A spring-loaded stem pushes a roller carriage upward through a crossbar. This part guides the stem in the bar and takes the spring's upper end.

- Datum: the underside of the bar, z upward. The bar is a 40 × 40 mm hollow profile with an open 8 mm slot along the middle of each face, and an 18 mm reamed hole right through, centred on the slots above and below.
- Stem: 13.85 mm diameter, sliding up to 50 mm. Lower down it has a 22 mm shoulder that must stop the travel against this part.
- Spring: 46 mm outside, 4 mm wire, its top end at z = -4 mm. It presses with 210 to 400 N and must stay centred.
- At the stop the actuator adds up to 1600 N through the shoulder.
- A washer on the stem's top must land on the bar and not on this part.
- No lubrication, outdoors. 10 a year.

Dry sliding in the rain suggests acetal, and every surface is round, so the bush is turned from bar in one piece.

- **Guide:** 14 mm bore over the bar's height, with an 18.08 mm outside that presses into the 18 mm hole. It ends at 39.5 mm, half a millimetre below the bar's top, so the washer lands on metal.
- **Spring seat:** a flange 48 mm across and 4 mm thick covers the whole end coil and bridges the profile's open slot.
- **Centring:** a 37 mm pilot reaches 5 mm down into the spring, whose inside is 38 mm.
- **Stop:** the pilot is hollow, 30 mm inside, so the stem's 22 mm shoulder passes into it and meets the flange. With edge chamfers about 170 mm² remain in contact, so 1600 N gives 9 MPa, which acetal bears easily.

The model, in CadQuery:

```python
"""Spring bush. Guides the stem through the lift bar; its flange is the spring's upper seat, and the stem's shoulder meets it inside the pilot."""

import cadquery as cq

PLASTIC_PRESS = 0.08
BAR = 40
SPRING_WIRE = 4
SPRING_D = 46
STEM_D = 14
SPRING_SEAT = 4
SPRING_BUSH_D = 18
SPRING_PILOT, SPRING_PILOT_BORE = (SPRING_D - 2 * SPRING_WIRE - 1, 5), 30  # diameter and length of the pilot in each end of the spring; the upper one is hollow

seat, pilot, nose = SPRING_BUSH_D + PLASTIC_PRESS, SPRING_PILOT[0], -SPRING_SEAT - SPRING_PILOT[1]
top = BAR - 0.5
flange = SPRING_D + 2

# Half a section about z, through (radius, z) points, chamfers included
section = [
    (STEM_D / 2, -SPRING_SEAT + 0.5),
    (STEM_D / 2 + 0.5, -SPRING_SEAT),
    (SPRING_PILOT_BORE / 2, -SPRING_SEAT),
    (SPRING_PILOT_BORE / 2, nose + 0.5),
    (SPRING_PILOT_BORE / 2 + 0.5, nose),
    (pilot / 2 - 1, nose),
    (pilot / 2, nose + 1),
    (pilot / 2, -SPRING_SEAT),
    (flange / 2 - 0.5, -SPRING_SEAT),
    (flange / 2, -SPRING_SEAT + 0.5),
    (flange / 2, 0),
    (seat / 2, 0),
    (seat / 2, top - 0.8),
    (seat / 2 - 0.8, top),
    (STEM_D / 2, top),
]

result = cq.Workplane("XZ").polyline(section).close().revolve(360, (0, 0, 0), (0, 1, 0))
```
